Each yoke leg stands on a crank by a short pin, which we need from you. z = 0 is where the bearing's inner ring ends on the yoke side; positive z runs into the yoke.

The bearing is a 3202: 15 mm bore, 15.9 mm wide, from z −15.9 to 0. Its ring must be clamped by a 2 mm washer and an M12 lock nut, 14.4 mm high. A sensor watches the free end from z −40 and sees steel up to 8 mm away. A fixed cover with a 24 mm bore surrounds the pin from z 5 to 8.

The yoke leg is two plates, 25 mm apart, from z 22 to 71. Hollow dowels of 8 mm cross both at z 32.1 and 62.1, with M6 screws inside. They must sit tight in the pin.

The bearing brings up to 2,250 N along the yoke leg, rising and falling for years. 900 a year.

The pin is a cantilever under a load that keeps rising and falling, so I choose 42CrMo4 and let it grow toward the yoke: 15 mm journal, 22 mm neck, 28 mm body. At the journal's shoulder bending is 2,250 × 8 / 331 = 54 MPa; at the end of the neck it is 2,250 × 26 / 1,045 = 56 MPa. The two are nearly equal, but neither counts a notch. In a sharp corner between journal and shoulder a crack would start, and no grinding wheel can leave one. So that corner has a radius of 0.4 mm, which clears the 0.6 mm corner of the bearing's ring. The peak there is about 2.3 × 54 = 124 MPa, which 42CrMo4 bears for good.

The journal is ground to j6. It is 14.5 mm long, shorter than the ring, so washer and nut clamp the bearing and not a step. The shoulder is 20 mm across, to touch only the inner ring. The M12 end stops at z −35.9, about 4 mm from the sensor. The neck clears the cover by 1 mm all round.

Two flats make the body 25 mm thick, the gap between the plates. Through them go two 8 H7 holes, reamed in one set-up so that their spacing matches the plates, with 0.4 mm chamfers to start the dowels. Journal, shoulder and thread are turned in one chucking. The finish is blackening.

The part in CadQuery (millimetres):

```python
"""Pivot stub."""

import math
import cadquery as cq

CRANK_T = 77
PLATE_T = 5
HUB_W = 18
BEARING = (15, 35, 15.9)
SEAT_DEPTH = 16
BEARING_T = CRANK_T + PLATE_T + HUB_W - SEAT_DEPTH
CHAMFER = 0.5
YOKE_GAP = 25
STUB_BOLTS = [(132, 0), (162, 0)]
STUB_D, STUB_FROM, STUB_END, STUB_FLAT, NECK_D = 28, 121, 174, 172.5, 22
STUB_HOLE, STUB_MOUTH = 8, 0.4  # reamed H7 in stub and plates, with a chamfer at each mouth
STUB_TIP = 64
JOURNAL_L = 14.5
ABUTMENT_D = 20
JOURNAL_D = BEARING[0] + 0.008  # the upper limit of j6
JOURNAL_FILLET = 0.4  # at the shoulder; clears the 0.6 corner of the bearing's ring
STUB_SHOULDER = BEARING_T + BEARING[2]


def stub_section():
    """M12 end, journal 15 j6, neck and body; z = 0 is the shoulder that the bearing stands against."""
    tip, step, body, end = STUB_TIP - STUB_SHOULDER, -JOURNAL_L, STUB_FROM - STUB_SHOULDER, STUB_END - STUB_SHOULDER
    journal, neck, rim, c = JOURNAL_D / 2, NECK_D / 2, STUB_D / 2, CHAMFER
    return [(4.7, tip), (6, tip + 1.3), (6, step), (journal - c, step), (journal, step + c), (journal, 0),
            (ABUTMENT_D / 2, 0), (neck, 1), (neck, body - 3), (rim, body), (rim, end - c), (rim - c, end)]


section = stub_section()
stub = (
    cq.Workplane("XZ")
    .polyline([(0, section[0][1]), *section, (0, section[-1][1])])
    .close()
    .revolve(360, (0, 0, 0), (0, 1, 0))
    .edges("%CIRCLE")
    .filter(lambda e: abs(e.Center().z) < 1e-4 and math.isclose(e.radius(), JOURNAL_D / 2, abs_tol=1e-4))
    .fillet(JOURNAL_FILLET)
)

flats = (
    cq.Workplane("XY")
    .pushPoints([(e * (YOKE_GAP + 5) / 2, 0) for e in (1, -1)])
    .box(5, STUB_D, STUB_FLAT - STUB_SHOULDER, centered=(True, True, False))
)
holes = (
    cq.Workplane("YZ")
    .pushPoints([(0, t - STUB_SHOULDER) for t, _ in STUB_BOLTS])
    .circle(STUB_HOLE / 2)
    .extrude(STUB_D, both=True)
)

result = (
    stub.cut(flats)
    .cut(holes)
    .edges("%CIRCLE")
    .filter(lambda e: math.isclose(e.radius(), STUB_HOLE / 2, abs_tol=1e-4))
    .chamfer(STUB_MOUTH)
)
```
